- A removable skin for the right flank of a pallet robot, with a loudspeaker behind it.
- Datum: the middle fixing screw; x forward, z up.
- Fixings: M5 threads at x = -360, 0 and 360, z = 0. Supports stand ready behind all three.
- Neighbours: moulded corner covers start at x = -373 and 373. Each has a lip behind this part, 1.5 mm in from the outer surface, and outsides must be flush.
- Above and below: deck sheet at z = 15, steel rail at z = -102.
- Scanner view: keep z = -91 to -61 open beyond x = 297 at the front and x = -323 at the rear.
- Loudspeaker: 50 mm, behind a 44 mm hole in the frame, at x = 168, z = -44. Speech must be heard, and fingers kept out.
- Light knocks; painted. 200 a year.

The lips behind this panel are set 1.5 mm in, so a flat 1.5 mm sheet comes out flush. With three supports and a lip at each end it needs no folds. I laser-cut it from DC01, whose smooth surface suits powder coating.

It measures 745 x 116 mm, which leaves a 0.5 mm seam to every neighbour for paint and tolerance. Three 5.5 mm holes match the frame's threads.

At each end a notch continues the scanner's slit, 30 mm high. It runs 75.5 mm in at the front and 49.5 mm at the rear, to the given limits.

The loudspeaker gets 37 holes of 2.5 mm: one in the middle and three rings, the largest 42 mm across. Together they fill the frame's 44 mm opening, and each is too small for a finger. They are cut in the same laser run, so no separate grille has to be made or fitted.

The model, in FreeCAD:

```python
"""Side panel, drawn flat: x forward, y up from the floor, z outward. The middle fixing screw is at x = 13, y = 152."""

import math
import FreeCAD as App
import Part
from FreeCAD import Vector

HALF_W = 534.5
DECK = 170
SLOT_OUT = 317
COVER_T = 3
SEAM = 0.5
SKIN_Z = 50.5
PANEL_T = 1.5
FRONT_SEAM, REAR_SEAM = 386, 360
GROOVE_Z = (61, 91)
GROOVE = [(310, HALF_W - PANEL_T), (515, 496), (561, 450), (574, SLOT_OUT)]
SKIN_SCREW_Z = 152
PANEL_OFFSET = 13
SPEAKER_AT = (181, 108)
PANEL_MID_X = (FRONT_SEAM - REAR_SEAM) / 2
CLEAR = {3: 3.4, 4: 4.5, 5: 5.5, 6: 6.6, 8: 9, 10: 11}


def around(centre, points):
    return [(centre[0] + x, centre[1] + y) for x, y in points]


def circle_of(pcd, count=4, start=45):
    turns = [math.radians(start + 360 * k / count) for k in range(count)]
    return [(pcd / 2 * math.cos(a), pcd / 2 * math.sin(a)) for a in turns]


def panel(xs, ys, r=0):
    """A rectangle of the sheet, from edge to edge."""
    size = abs(xs[1] - xs[0]), abs(ys[1] - ys[0])
    plate = Part.makeBox(*size, PANEL_T, Vector(min(xs), min(ys), 0))
    if r:
        corners = [e for e in plate.Edges if e.BoundBox.ZLength > PANEL_T / 2]
        plate = plate.makeFillet(r, corners)
    return plate


def holes(d, points):
    return [Part.makeCylinder(d / 2, PANEL_T, Vector(x, y, 0)) for x, y in points]


def make_plain_panel():
    sheet = panel((SEAM - REAR_SEAM, FRONT_SEAM - SEAM), (SKIN_Z, DECK - COVER_T - SEAM), r=1)
    cuts = []
    for end, seam in ((1, FRONT_SEAM), (-1, REAR_SEAM)):
        cuts.append(panel((end * GROOVE[0][0], end * seam), GROOVE_Z))
        cuts += holes(CLEAR[5], [(end * (seam - PANEL_OFFSET), SKIN_SCREW_Z)])
    cuts += holes(CLEAR[5], [(PANEL_MID_X, SKIN_SCREW_Z)])
    return sheet.cut(cuts)


blank = make_plain_panel()
sheet = blank.cut(holes(2.5, around(SPEAKER_AT, [(0, 0)] + [p for ring in (1, 2, 3) for p in circle_of(14 * ring, 6 * ring, 0)])))

result = sheet
Part.show(result)
```
